Gear that turns a carousel of shuttle tubes, one tube at a time. It hangs under a bearing; heights are from that bearing's lower face, on the shaft's axis.

- Shaft: 12 mm, 10.5 over its flat.
- The gear is clamped between the bearing's inner ring (15.8 mm across, z 0) and a disc at z −31.8, so it also sets their distance.
- Brass pinion: 20 teeth, module 1, 20 degree pressure angle, 31.5 mm from the axis, with teeth from z −15.3 to −7.3.
- Torque on the shaft: 1.35 N m, 2 at the peak, starting and stopping all the time. It should run quietly and without grease.
- Room: a sheet stands 23.9 mm from the axis, and screw heads reach down to z −1.9.
- Dry halls, 5 to 35 °C; 2,000 a year.

Centre distance and pinion leave 43 teeth. Against brass, acetal runs dry and quietly, and at 2,000 a year a mould is cheaper than hobbing.

The tooth load at the peak is 2 N m over 21.5 mm, or 93 N. With 7 mm of face and a form factor of 0.39 that is 34 MPa at the root, which acetal bears for short peaks. The pinion's teeth overlap the face by half a millimetre at each end. The tips reach 22.5 mm, 1.4 short of the sheet.

A long hub fills the 31.8 mm between bearing and disc. At the top it is 15.5 mm across, so it presses on the inner ring only. Between hub and rim the gear is dished to a 2.6 mm web, so that no thick mass shrinks and pulls the teeth out of shape. The mould is fed through the hub for the same reason: the flow reaches all teeth alike.

The bore is moulded small, then broached to the shaft's flat.

The model, in build123d:

```python
"""Carousel gear, about the shaft's axis. The bearing's lower face, from which the brief counts heights, lies at z 220.3 here."""

import math
from build123d import *

def sin(angle):
    return math.sin(math.radians(angle))


def cos(angle):
    return math.cos(math.radians(angle))


def tan(angle):
    return math.tan(math.radians(angle))


THIN = 1.52
DECK_Z = 222
CAROUSEL_GEAR = 43
CAROUSEL_GEAR_Z = 205.5
CAROUSEL_FACE = 7
SPINDLE_D = 12
SPINDLE_AF = 10.5
INDEX_Z = 187
SPINDLE_COLLAR = 15.5
SPINDLE_BEARING_Z = DECK_Z - 1.7
UP = (0, 0, 1)


def polar(radius, angle):
    return radius * cos(angle), radius * sin(angle)


def outline(points, radius=0):
    """A polygon with its corners rounded; a third number gives a corner its own radius."""
    with BuildSketch(mode=Mode.PRIVATE) as sketch:
        with BuildLine():
            Polyline([p[:2] for p in points], close=True)
        make_face()
        for point in points:
            if corner := point[2] if len(point) > 2 else radius:
                fillet(sketch.vertices().sort_by_distance((*point[:2], 0))[0], corner)
    face = sketch.face()
    return face if face.normal_at().Z > 0 else -face


def turned(points, radius=0):
    """The solid of a half section (radius, z) about z."""
    return Solid.revolve(Plane.XZ * outline(points, radius), 360, Axis.Z)


def slab(plane, face, height, draft=0):
    """A face on a plane, extruded along its normal (or against it); draft makes it narrower as it goes."""
    if not draft:
        return Solid.extrude(plane * face, plane.z_dir * height)
    far = face.outer_wire().offset_2d(-abs(height) * tan(draft), Kind.INTERSECTION)
    return Solid.make_loft([plane * face.outer_wire(), plane.offset(height) * far], ruled=True)


def peg(at, way, d, height, draft=0):
    plane = Plane(at, z_dir=way)
    return Solid.make_cone(d / 2, d / 2 - height * tan(draft), height, plane) if draft else Solid.make_cylinder(d / 2, height, plane)


def cut(*solids):
    add(list(solids), mode=Mode.SUBTRACT)


def d_shape(d, over_flat, flat_at=0):
    """The section of a shaft with one flat, which faces that angle."""
    with BuildSketch(mode=Mode.PRIVATE) as sketch:
        Circle(d / 2)
        with Locations(Location(polar(over_flat, flat_at), flat_at)):
            Rectangle(d, d, mode=Mode.SUBTRACT)
    return sketch.face()


def toothed(module, teeth, shift=0, backlash=0.1):
    """An involute wheel's outline, 20 degrees, with a tooth on +x."""
    pitch, step = module * teeth / 2, 360 / teeth
    base, tip, root = pitch * cos(20), pitch + module * (1 + shift), pitch - module * (1.25 - shift)
    thick = module * (math.pi / 2 + 2 * shift * tan(20)) - backlash

    def half(r):
        roll = math.acos(min(base / r, 1))
        return math.degrees(thick / (2 * pitch) + tan(20) - math.radians(20) - math.tan(roll) + roll)

    edges = []
    for k in range(teeth):
        for side in (-1, 1):
            flank = [polar(r, k * step + side * half(r)) for r in (root, (max(root, base) + tip) / 2, tip)]
            if root < base - 0.05:
                edges.append(Edge.make_line(flank[0], polar(base, k * step + side * half(base))))
                flank[0] = polar(base, k * step + side * half(base))
            edges.append(Edge.make_three_point_arc(*flank))
        edges.append(Edge.make_line(polar(tip, k * step - half(tip)), polar(tip, k * step + half(tip))))
        edges.append(Edge.make_line(polar(root, k * step + half(root)), polar(root, (k + 1) * step - half(root))))
    face = Face(Wire(edges))
    return face if face.normal_at().Z > 0 else -face


GEAR_FOOT, GEAR_BORE = INDEX_Z + THIN, (SPINDLE_D + 0.04, SPINDLE_AF + 0.04)
machined = True

low, web, hub = GEAR_FOOT, CAROUSEL_GEAR_Z + 2.6, SPINDLE_COLLAR / 2
with BuildPart() as gear:
    add(slab(Plane.XY.offset(CAROUSEL_GEAR_Z), toothed(1, CAROUSEL_GEAR, backlash=0.15), CAROUSEL_FACE))
    cut(peg((0, 0, web), UP, CAROUSEL_GEAR - 7.4, CAROUSEL_FACE, -1))
    add(turned([(0, low), (hub + 0.2, low), (hub + 0.4, CAROUSEL_GEAR_Z), (hub + 0.4, web), (hub, SPINDLE_BEARING_Z), (0, SPINDLE_BEARING_Z)]))
    if machined:
        cut(slab(Plane.XY.offset(low), d_shape(*GEAR_BORE), SPINDLE_BEARING_Z - low))
    else:
        cut(slab(Plane.XY.offset(low), d_shape(SPINDLE_D - 0.1, SPINDLE_AF - 0.1), SPINDLE_BEARING_Z - low, 0.55))

result = gear.part
```
